Close the open ends of the guide tubes on a slide unit, so that carton dust stays out and no hand meets the tube's edge. The tube is 29.94 mm outside and 26 mm inside, with 0.5 mm chamfers, and ends flush with the face of the block that holds it. Taking the tube's axis and that face as datum, a 30 mm bore for a motor spigot has its centre 35 mm to one side and must stay open. Nothing may stand more than 6 mm proud. Inside, the tube is empty for its full length.

The cap carries no load, but it must stay in through knocks and vibration from 0 to 60 °C, and come out by hand tool when a flange needs the space. We use 6,000 a year.

A push fit that tolerates a drawn tube's bore needs something that gives, so the cap is moulded in soft LDPE. Twelve ribs, 1 mm wide, stand on a thin hollow stem. They measure 26.6 mm across at the tube's mouth, 0.6 mm over its bore, and the stem yields as they enter. Over the last 3 mm they run down to the stem as a lead-in.

The head is 30 mm across, which covers the tube's edge and ends 5 mm short of the spigot bore. It stands 4 mm proud and is hollow beneath, with a 1.6 mm roof and a 1 mm rim, so no thick lump sinks as it cools. The stem is 12 mm long with a wall of 1.25 mm at the root. Draft of 0.75° on the stem and 1° on the head lets an open-and-shut mould release it.

CAD program (CadQuery, mm):

```python
"""Tube cap."""

import math
import cadquery as cq

TUBE_INSIDE = 26
DRAFT = 1
CAP_D, CAP_HEIGHT, CAP_RADIUS = 30, 4, 1.2
CAP_ROOF, CAP_WALL, CAP_RIM, CAP_FILLET = 1.6, 1.25, 1, 0.4
CAP_STEM_D, CAP_STEM, CAP_STEM_DRAFT = 24.6, 12, 0.75
CAP_RIB_D = TUBE_INSIDE + 0.6  # the thin stem gives as the ribs enter the tube
CAP_RIBS, CAP_RIB, CAP_RIB_LEAD = 12, 1, 3

roof, grip = CAP_HEIGHT - CAP_ROOF, CAP_STEM - CAP_RIB_LEAD
rim, stem, crest = CAP_D / 2, CAP_STEM_D / 2, CAP_RIB_D / 2
lean, slight = (math.tan(math.radians(angle)) for angle in (DRAFT, CAP_STEM_DRAFT))
taper = (roof + CAP_STEM) * slight

root = stem - CAP_WALL / 2
rib_sections = [
    cq.Workplane("XY", origin=((root + tip) / 2, 0, z)).rect(tip - root, CAP_RIB + 2 * z * slight).val()
    for z, tip in ((roof + CAP_ROOF / 2, crest + roof * slight), (-grip, crest - grip * slight), (-CAP_STEM, stem))
]
rib = cq.Solid.makeLoft(rib_sections, True)
ribs = cq.Workplane("XY").polarArray(0, 0, 360, CAP_RIBS).eachpoint(lambda loc: rib.moved(loc))

section = (
    cq.Sketch()
    .polygon([
        (0, CAP_HEIGHT), (rim - CAP_HEIGHT * lean, CAP_HEIGHT), (rim, 0), (rim - CAP_RIM, 0), (rim - CAP_RIM - roof * lean, roof),
        (stem, roof), (stem - taper, -CAP_STEM), (stem - CAP_WALL + taper, -CAP_STEM), (stem - CAP_WALL, roof), (0, roof),
        (0, CAP_HEIGHT),
    ])
    .vertices(cq.selectors.BoxSelector((1, roof - 0.1, -1), (rim, roof + 0.1, 1)))
    .fillet(CAP_FILLET)
    .reset()
    .vertices(cq.selectors.NearestToPointSelector((rim, CAP_HEIGHT, 0)))
    .fillet(CAP_RADIUS)
    .reset()
)
cap = cq.Workplane("XZ").placeSketch(section).revolve(360, (0, 0, 0), (0, 1, 0)).union(ribs)

result = cap
```
